- Stands a rod antenna upright on a sloping plastic surface.
- The surface falls 7.6° along the robot and is level across it.
- Datum: the antenna's upright axis. The surface has a 16.5 mm hole on it, and four screw pilots at the corners of an 18 mm square round it.
- On top sits a socket with a flange 24 mm square, corner radius 3 mm. Its threaded body is 16 mm across and passes down through this part. The flange has four holes on the same 18 mm square, for 2.2 mm tapping screws.
- The antenna and its socket weigh 0.24 kg, and the rod's tip is about 520 mm up.
- Rain and sun, in full view.
- 400 a year.

The part only has to turn a 7.6° slope into a level seat. Its outline repeats the socket's flange, 24 mm square with 3 mm corners, so the flange is supported right to its edge and nothing sticks out to hold water.

It is 3 mm thick on the axis. Over 12 mm either way the slope changes that by 1.6 mm, so the thin edge is still 1.4 mm and the thick one 4.6 mm.

The middle hole is 16.4 mm for the 16 mm body. Four 2.6 mm holes let the tapping screws pass freely and bite in the surface below. All five run parallel to the antenna, not square to the slope, so the screws enter straight from above.

A small tapered block with upright holes would need an angled fixture on a mill. Printed from PA12 powder, it comes out whole.

The part in FreeCAD (millimetres):

```python
"""Antenna wedge."""

import math
import FreeCAD as App
import Part
from FreeCAD import Vector

WING = [(-318, 100, 0), (-314, 222, 70), (-194, 317, 44), (-304, 431, 20), (-248, 473, 25), (-70, 371, 200),
        (273, 417, 22), (305, 380, 16), (222, 317, 42), (314, 236, 60), (318, 100, 0)]
WEDGE_T = 3
ANTENNA_SCREWS, ANTENNA_SCREW_HOLES = [(s * 9, t * 9) for s in (-1, 1) for t in (-1, 1)], (2.6, 1.7)  # clear in the wedge, and the pilot in the surface below


def bore(places, d, depth):
    """Round holes that run down from their places."""
    return [Part.makeCylinder(d / 2, depth, Vector(u, v, -depth)) for u, v in places]


WING_SLOPE = math.degrees(math.atan2(WING[6][1] - WING[5][1], WING[6][0] - WING[5][0]))
thickness = WEDGE_T
screw_hole = ANTENNA_SCREW_HOLES[0]

wedge = Part.makeBox(24, 24, 2 * thickness, Vector(-12, -12, -2 * thickness))
wedge = wedge.makeFillet(3, [e for e in wedge.Edges if e.BoundBox.ZLength > thickness])
wedge = wedge.cut(bore([(0, 0)], 16.4, 2 * thickness) + bore(ANTENNA_SCREWS, screw_hole, 2 * thickness))

# Keep what lies above the sloping underside
above = Part.makeBox(60, 60, 20, Vector(-30, -30, 0))
above.Placement = App.Placement(Vector(0, 0, -thickness), App.Rotation(Vector(1, 0, 0), WING_SLOPE))
wedge = wedge.common(above)

result = wedge
Part.show(result)
```
